Operators refill a machine tool's grease pump through a neck in its lid, and need a cap that oily hands can undo, that keeps coolant splashes out at the joint and that lets air in as up to 180 mL of grease a minute is pumped away. From the neck's gasket seat, 49 mm across, the neck rises 10.5 mm with an outside of 36.4 mm at its foot and an M30 x 2 thread inside that runs on to 3 mm below the seat; a rubber ring 36.5 x 50 x 2 mm lies on the seat and is to be squeezed to 1.7 mm. A bead chain's eye, reaching 12 mm out from a 3.5 x 9.5 mm tapping screw on the cap's axis, must swivel while the cap turns; neighbouring parts leave a radius of 26 mm, and 8,000 caps a year are wanted at 5 to 40 °C.

PP resists grease and suits injection moulding at 8,000 a year. The thread is on a hollow plug inside the cap, where split mould halves cannot reach, so an unscrewing sleeve forms it.

With the gasket squeezed, 8.8 mm of thread is engaged, or 4.4 turns. A groove around the plug clears the neck, and the hollow inside keeps the plug's wall to about 3 mm over the thread. The 50 mm rim is hollowed 2 mm underneath, which leaves a ring 3.4 mm wide to press on the gasket.

Ten rounded ribs, 4 mm wide and about 1.2 mm proud, give oily fingers a hold. A central boss rises 3.5 mm above the top and carries the chain's eye. It continues inside as a pillar, which gives the screw a blind hole 9.5 mm deep. The screw must stop with its head 0.2 mm clear of the eye; driven home, it would clamp the eye to the boss and the chain would wind up as the cap turns.

A 1.5 mm vent through the top lets air follow the grease; without it the falling level would draw a vacuum.

The part in CadQuery (millimetres):

```python
"""Filler cap; z = 0 is the underside of its rim, 1.7 mm above the neck's gasket seat when the cap is closed."""

import cadquery as cq

NECK_THREAD = (30, 2)
SPOUT_D = 36
CAP_D, CAP_H, CAP_WALL, CAP_RIM_D, CAP_RIM_H, CAP_RIBS, CAP_RIB_ANGLE, CAP_BOSS_D, CAP_BOSS_H = 42, 19, 2.5, 50, 5, 10, 30, 8.5, 22.5
VENT_AT = (2, 8)


def turned(*profile):
    """A solid of revolution about z, from (radius, z) points."""
    return cq.Workplane("XZ").polyline(profile).close().revolve(360, (0, 0, 0), (0, 1, 0))


def make_cap():
    r, rim, skirt, plug, roof = CAP_D / 2, CAP_RIM_D / 2, SPOUT_D / 2 + 0.4, NECK_THREAD[0] / 2, CAP_H - CAP_WALL
    section = (
        cq.Sketch()
        .polygon([(0, 0), (rim, 0), (rim - 0.2, CAP_RIM_H), (r + 0.2, CAP_RIM_H), (r - 0.2, CAP_H - 1), (CAP_BOSS_D / 2, CAP_H), (CAP_BOSS_D / 2 - 0.2, CAP_BOSS_H), (0, CAP_BOSS_H), (0, 0)])
        .vertices(">>Y[-3]")
        .fillet(3.5)
        .reset()
        .vertices(">>X[-2]")
        .fillet(1.2)
        .reset()
    )
    cap = cq.Workplane("XZ").placeSketch(section).revolve(360, (0, 0, 0), (0, 1, 0))

    side = (
        cq.Sketch()
        .polygon([(r - 9, CAP_RIM_H - 1), (r + 1.6, CAP_RIM_H - 1), (r + 0.9, CAP_H), (r - 9, CAP_H - 1), (r - 9, CAP_RIM_H - 1)])
        .vertices(">Y")
        .fillet(4.5)
        .reset()
    )
    rib = (
        cq.Workplane("XZ", origin=(0, 2, 0))
        .placeSketch(side)
        .extrude(4)
        .faces("<Y or >Y")
        .edges()
        .filter(lambda e: e.Center().x > r - 8 and e.Center().z > CAP_RIM_H)
        .fillet(1.9)
    )
    for i in range(CAP_RIBS):
        cap = cap.union(rib.rotate((0, 0, 0), (0, 0, 1), CAP_RIB_ANGLE + i * 360 / CAP_RIBS))

    cap = cap.cut(turned((plug - 0.8, 0), (r + 0.6, 0), (r + 0.4, 2), (skirt + 0.2, 2), (skirt, roof - 3), (skirt - 2, roof - 1), (plug, roof - 1), (plug, 0.8)))  # round the threaded plug
    cap = cap.cut(turned((0, 0), (plug - 2.8, 0), (plug - 3.1, roof - 0.8), (3.6, roof - 0.2), (3.4, roof - 5), (0, roof - 5)))
    cap = cap.cut(cq.Workplane("XY", origin=(0, 0, CAP_BOSS_H)).circle(1.4).extrude(-9.5))
    cap = cap.cut(cq.Workplane("XY", origin=(*VENT_AT, roof - 4)).circle(0.75).extrude(8))
    return cap


result = make_cap()
```
